Under the moving plate of a tabletop slide, something must meet the end bumpers: one piece on each side, 120 a year.

The moving plate is 12 mm steel with its underside 66 mm above a fixed plate. On the fixed plate stand bumpers, 30 mm in diameter, with axes 17 mm up and 60 mm to either side of the centreline. At mid-travel their noses are 43 mm from the slide's middle, and the slide travels 150 mm each way. Between the bumpers is a solid block, 30 mm wide and 32 mm high, which your piece meets after 12 mm of compression.

Two bumpers take 40 J each over those 12 mm, ending at about 6.7 kN apiece. Stiffening ribs under the moving plate begin 215 mm from the middle; keep clear of them and of the fixed plate.

The striking face stands 43 + 150 = 193 mm from the slide's middle, so it touches both bumpers exactly at the end of travel.

The piece is a flat plate hanging from the slide. It is 160 mm wide, 5 mm more than the bumpers' outer edges on each side, and 61 mm high, which leaves 5 mm above the fixed plate.

Thickness comes from bending at the weld, 49 mm above the bumpers' axes. There 13.3 kN makes 650 Nm. A 15 mm plate has a section modulus of 6,000 mm³ and sees 109 MPa. At 10 mm it would see 245 MPa, and S235 would yield. The back face ends at 208 mm, 7 mm short of the ribs.

It is laser-cut from S235, with 5 mm radii on the two free corners, and welded along its upper edge.

The part in CadQuery (millimetres):

```python
"""Striker. Z is the height above the floor, with the top of the fixed plate at 800; x = 0 is the middle of the piece's thickness, 200.5 from the slide's middle, and y = 0 lies midway between the bumpers' axes."""

import cadquery as cq

G25_HEIGHT = 36  # HGW25
HEAD_TOP = 800
RISER = (40, 30)
RIB_Z = 805
SLIDER_Z = HEAD_TOP + RISER[1] + G25_HEIGHT
STOP_LUG = (40, 30, 32)
CROSS_LUG_PITCH = 120
STRIKER_T = 15


def make_striker():
    width = CROSS_LUG_PITCH + STOP_LUG[0]
    return (
        cq.Workplane("XY", origin=(0, 0, RIB_Z))
        .box(STRIKER_T, width, SLIDER_Z - RIB_Z, centered=(True, True, False))
        .edges("|X and <Z")
        .fillet(5)
    )


result = make_striker()
```
